A gripper finger holds a pad block against the work with up to 85 N, which may act at its very tip, and is itself guided by two links. From the inner link's pin as datum, with x away from the work and y toward the fingertip, the outer link's pin is at x 15.5, y −6 mm; both pins are 4 mm across and stand in slots 8.3 mm wide, and the block is 31 mm long and 11 mm wide, ends at y 38, has its back at x −2 and three M2.5 threads at y 15, 23 and 31. It is used indoors by students, and 400 fingers are made a year.

Both slots are 8.3 mm wide, so the finger is 8 mm thick and all its features lie in one plane. It is milled from 7075 plate, with the pin holes reamed to 4.05 mm.

A 9 mm wide bar joins the two pins. From it a blade rises to y 38 and carries the pad block on its face at x −2. The blade is 4.5 mm deep. With 85 N at the tip, its free section just below the block, at about y 7, sees 85 × 31 / 27 mm³ = 98 MPa. That is well within 7075, which yields at around 500 MPa. Radii of 3.1 mm where blade and bar meet keep the stress from peaking there.

The three pad screws go in from behind and are countersunk, so no head stands out at the back. The rear corner of the tip is rounded by 2 mm.

The part in CadQuery (millimetres):

```python
"""Finger."""

import math

import cadquery as cq

CLEARANCE = {2: 2.4, 2.5: 2.9, 3: 3.4, 4: 4.5, 5: 5.5, 6: 6.6, 8: 9}
SUNK_HEAD = 2.24  # ISO 10642 head diameter over thread diameter
SLIP = 0.05  # the pin holes are so much wider than the pins
CRANK_PIVOT = (25, 57.5)
LINK_PIVOT = (9.5, 63.5)
PIN = 4
EYE = 4.5
FINGER_THICK = 8
FINGER_TIP = 38
FINGER_BLADE = (-2, 2.5)
PAD_SCREWS = (15, 23, 31)

FINGER_HEEL = (CRANK_PIVOT[0] - LINK_PIVOT[0], CRANK_PIVOT[1] - LINK_PIVOT[1])

face, back = FINGER_BLADE
blade = (
    cq.Workplane("XY", origin=(face, 0, -FINGER_THICK / 2))
    .box(back - face, FINGER_TIP, FINGER_THICK, centered=False)
    .edges("|Z and >X and >Y")
    .fillet(2)
)
finger = (
    cq.Workplane("XY")
    .center(FINGER_HEEL[0] / 2, FINGER_HEEL[1] / 2)
    .slot2D(
        math.hypot(*FINGER_HEEL) + 2 * EYE,
        2 * EYE,
        math.degrees(math.atan2(FINGER_HEEL[1], FINGER_HEEL[0])),
    )
    .extrude(FINGER_THICK / 2, both=True)
    .union(blade)
    .edges("|Z")
    .edges(cq.selectors.BoxSelector((face - 0.01, 2, -1), (back + 0.01, 6, 1)))
    .fillet(3.1)
)
finger = (
    finger.copyWorkplane(cq.Workplane("XY", origin=(0, 0, FINGER_THICK / 2)))
    .pushPoints([(0, 0), FINGER_HEEL])
    .hole(PIN + SLIP)
)
finger = (
    finger.copyWorkplane(cq.Workplane("YZ", origin=(back, 0, 0)))
    .pushPoints([(y, 0) for y in PAD_SCREWS])
    .cskHole(CLEARANCE[2.5], SUNK_HEAD * 2.5, 90)
)

result = finger
```
